At the rear of a robot's base, 200 a year, three sockets must stand firm while crews pull plugs with up to 30 N. Heights are from the base's top face, on one middle line: an M18 power socket at 40 mm, a nine-way D-sub at 66 mm with screws 25 mm apart, and an M12 vacuum union at 86 mm. The base has two M4 threads 12 mm to either side of that line and 12 mm inside the rear cover's inner face; the cover has a window 34 mm wide up to 97 mm, and an M3 clearance hole at 104 mm.

All three sockets mount through a thin wall, so I make an angle from 1.5 mm 5052, laser-cut and bent once. It is 40 mm wide and overlaps the cover's window by 3 mm on each side. The foot turns inward, 18 mm long, over the two M4 threads.

Held only at the foot, the wall would be weak: 30 N at 86 mm is 2.6 N m, or about 170 MPa in a section of 40 x 1.5 mm, close to the sheet's yield. So the wall rises to 110 mm and has a hole for an M3 clinch nut at 104 mm, where the cover's screw holds its upper end. The socket holes, 18.2 and 12.2 mm round and 19.5 x 11 mm for the D-sub, are cut in the same laser run as the outline.

CAD program (CadQuery, mm):

```python
"""Socket panel. An angle on the base; its origin is the middle of the outer face's lower edge."""

import cadquery as cq

THREAD = {2.5: (0.45, 2.05, 2.9, 5.2, 4.5, 2), 3: (0.5, 2.5, 3.4, 6.2, 5.5, 2.5), 4: (0.7, 3.3, 4.5, 7.8, 7, 3),
          5: (0.8, 4.2, 5.5, 9.5, 8.5, 4), 6: (1, 5, 6.6, 11, 10, 5), 8: (1.25, 6.8, 9, 14, 13, 6), 10: (1.25, 8.8, 11, 17.5, 16, 8)}
CLINCH_HOLE = 4.2              # for M3 self-clinching nuts
SIDES = (-1, 1)
BASE_T = 16
BODY = 210
COVER_T = 1.2
INSIDE = BODY / 2 - COVER_T
PANEL_X, PANEL_W, PANEL_H, PANEL_FOOT, SHEET_T = 49, 40, 110, 18, 1.5
PANEL_SCREWS = [(PANEL_X - 12, INSIDE - 12), (PANEL_X + 12, INSIDE - 12)]
POWER_Z, SERIAL_Z, VACUUM_Z, PANEL_SCREW_Z = 56, 82, 102, 120
POWER_HOLE, VACUUM_HOLE, SERIAL_HOLE, SERIAL_SCREWS = 18.2, 12.2, (19.5, 11), 25    # M18, M12, D-sub 9

PANEL_LINE = [(0, 0), (0, PANEL_H), (-SHEET_T, PANEL_H), (-SHEET_T, SHEET_T), (-PANEL_FOOT, SHEET_T), (-PANEL_FOOT, 0)]

# The bent sheet
panel = (
    cq.Workplane("YZ")
    .polyline(PANEL_LINE).close()
    .extrude(PANEL_W / 2, both=True)
    .edges(cq.selectors.NearestToPointSelector((0, 0, 0))).fillet(2 * SHEET_T)
    .edges(cq.selectors.NearestToPointSelector((0, -SHEET_T, SHEET_T))).fillet(SHEET_T)
)

# Round holes for the sockets and their screws
round_holes = (
    cq.Workplane("XZ")
    .moveTo(0, POWER_Z - BASE_T).circle(POWER_HOLE / 2)
    .moveTo(0, VACUUM_Z - BASE_T).circle(VACUUM_HOLE / 2)
    .moveTo(0, PANEL_SCREW_Z - BASE_T).circle(CLINCH_HOLE / 2)
    .pushPoints([(s * SERIAL_SCREWS / 2, SERIAL_Z - BASE_T) for s in SIDES]).circle(3.1 / 2)
    .extrude(SHEET_T)
)

serial_hole = (
    cq.Workplane("XZ", origin=(0, 0, SERIAL_Z - BASE_T))
    .rect(*SERIAL_HOLE)
    .extrude(SHEET_T)
    .edges("|Y").fillet(2)
)

# Clearance holes in the foot
foot_holes = (
    cq.Workplane("XY")
    .pushPoints([(x - PANEL_X, y - INSIDE) for x, y in PANEL_SCREWS])
    .circle(THREAD[4][2] / 2)
    .extrude(SHEET_T)
)

result = panel.cut(round_holes).cut(serial_hole).cut(foot_holes)
```
